- Screw of a toy bench vise, turned by a child; 20,000 a year.
- Datum: front face of the moving jaw, distances backwards.
- Moving jaw, 0 to 16: bore 14 mm through a 9 mm web, then a recess for a glued collar, 6 mm thick with a 12.1 mm bore, that pulls the jaw back.
- Fixed jaw, 16 to 32 when closed: tapped 12 x 2.5 mm, right-handed.
- Board, 32 to 41: hole 13 mm.
- The vise opens 25 mm; then a 14 mm high nut, glued on the spindle's end, meets the board.
- In front: a sliding 7.9 mm cross bar with 21 mm balls, centres 60 mm apart. Leave at least 25 mm for fingers between ball and jaw.
- Loads: 10 N at a ball to tighten; 20 N sideways at the front end with the vise open.

I turn the whole spindle from beech in one chucking, so hub, journal and thread share an axis. The grain runs lengthwise.

The stack gives the length: 41 mm of jaws and board, 25 of travel and 14 of nut make 80, plus a 1.5 mm chamfer to start the thread.

The journal is 13.5 mm thick and 9.5 mm long. Its step down to 12 mm places the collar, with 0.5 mm of play on the jaw's 9 mm web. The 18 mm hub forms the shoulder that pushes.

The cross hole is 8.5 mm, so the bar slides, and sits 39 mm out, which leaves 28.5 mm behind the balls for fingers. Beside the hole the hub keeps 4.75 mm of wood.

The thread's root, 8.5 mm, is the weak place. With 20 N at the hub's end, 93 mm from the fixed jaw, it sees about 31 MPa even without help from the moving jaw. The hub is painted; the thread stays bare.

CAD program (FreeCAD, mm):

```python
"""Spindle. Z = 0 is the front face of the moving jaw; the brief's distances backwards run along -Z."""

import FreeCAD as App
import Part
from FreeCAD import Vector

PLY = 9  # the board behind the fixed jaw
ROUND = 2
PLAY = 0.5  # running fits in wood
THREAD = 12
TIP = 1.5  # chamfer that starts a thread
NUT_H = 14
OPENING = 25  # here a nut glued on the spindle's tip meets the board
JAW_T = 16
HUB_D, HUB_L, BAR_AT = 18, 52, 39
STOP_AT = 2 * JAW_T + PLY + OPENING + NUT_H  # from the hub to the back of that nut
SPINDLE_L = STOP_AT + TIP
COLLAR_T = 6
RECESS_H = COLLAR_T + 2 * PLAY
JOURNAL_D, JOURNAL_L = 13.5, JAW_T - RECESS_H + PLAY  # its step places the collar
BAR_D = 8

bar_hole = Part.makeCylinder(
    (BAR_D + PLAY) / 2, 2 * HUB_D, Vector(-HUB_D, 0, BAR_AT), Vector(1, 0, 0)
)

hub = Part.makeCylinder(HUB_D / 2, HUB_L)
hub = hub.makeFillet(ROUND, [e for e in hub.Edges if e.BoundBox.ZMin > HUB_L - 0.1])
journal = Part.makeCylinder(JOURNAL_D / 2, JOURNAL_L, Vector(0, 0, -JOURNAL_L))
thread = Part.makeCylinder(THREAD / 2, STOP_AT - JOURNAL_L, Vector(0, 0, -STOP_AT))
tip = Part.makeCone(THREAD / 2 - TIP, THREAD / 2, TIP, Vector(0, 0, -SPINDLE_L))

result = hub.multiFuse([journal, thread, tip]).cut(bar_hole)
Part.show(result)
```
